- Needed: 50 a year, two per gear reducer. Each closes one end of the oil sump and carries one end of the worm shaft.
- Datum: worm axis, at the outer face that takes the bearing retainer.
- Side walls and bearing bars stand 184 mm apart. The base plate's top is 155.8 mm below the axis, the housing split 152.4 mm above it.
- One wall holds a ball bearing, 100 mm outside and 25 mm wide, which must slide 3 mm outward. The retainer's spigot reaches 7 mm in.
- The other wall holds a bearing cartridge with a 99.98 mm sleeve.
- Retainer and cartridge flanges are 152 mm across, with six M10 screws on a 124 mm circle.
- A flange is welded across the outer face near the split.
- Load: up to 7.2 kN thrust along the worm. The two walls' seats must line up with a third seat between them.

The sliding bearing sets the thickness. Its 25 mm ring, 3 mm of travel, 7 mm of spigot and 3 mm of seat left inboard add up to 38 mm. I start from 40 mm S235 plate, flame-cut with a rough hole, and lose 2 mm in facing.

Only a band from 115 mm below the axis to 91 mm above it is faced. That covers the 152 mm flanges and leaves the rest of the outer face as cut, including the area near the split where the flange is welded.

The 100 mm bore is finished after welding and stress relief, in one pass with the other wall and the middle seat, because welding would pull separately bored seats out of line. One bore size serves both the bearing and the cartridge, so the two walls are the same part. The M10 holes have 21 mm of thread and stop inside the wall, so oil can't leak along the screws.

CAD program (FreeCAD, mm):

```python
"""End wall."""

import math

import FreeCAD as App
import Part
from FreeCAD import Vector

INCH = 25.4
SPLIT_Z = 13 * INCH
CENTRES = 6 * INCH
WORM_Z = SPLIT_Z - CENTRES
PITCH = {4: 0.7, 6: 1, 8: 1.25, 10: 1.5, 12: 1.75, 20: 2.5, 40: 1.5}
BASE_T = 22
INSIDE_X = 92
END_SKIM = 2
END_BAND = (-115, 91)
END_T = 40
WORM_BORE = 100
SCREWS = 6
SCREW_M = 10
SCREW_DEPTH = 21
WORM_CIRCLE = 124
DOWN = Vector(0, 0, -1)


def tapped(d, depth, point):
    return [
        Part.makeCylinder(d / 2, depth, point, DOWN),
        Part.makeCylinder((d - PITCH[d]) / 2, depth + 3 * PITCH[d], point, DOWN),
    ]


def screw_circle(d):
    angles = [math.radians(90 + i * 360 / SCREWS) for i in range(SCREWS)]
    return [Vector(d / 2 * math.cos(a), d / 2 * math.sin(a), 0) for a in angles]


wall = Part.makeBox(
    2 * INSIDE_X, SPLIT_Z - BASE_T, END_T, Vector(-INSIDE_X, BASE_T - WORM_Z, END_SKIM - END_T)
)
band = Part.makeBox(
    2 * INSIDE_X, END_BAND[1] - END_BAND[0], END_SKIM, Vector(-INSIDE_X, END_BAND[0], 0)
)
wall = wall.cut(band)
# H7 seat of the cartridge, or of the 6309 outer ring, which slides in it
wall = wall.cut(Part.makeCylinder(WORM_BORE / 2, 2 * END_T, Vector(0, 0, -END_T)))
for point in screw_circle(WORM_CIRCLE):
    for hole in tapped(SCREW_M, SCREW_DEPTH, point):
        wall = wall.cut(hole)

result = wall.removeSplitter()
Part.show(result)
```
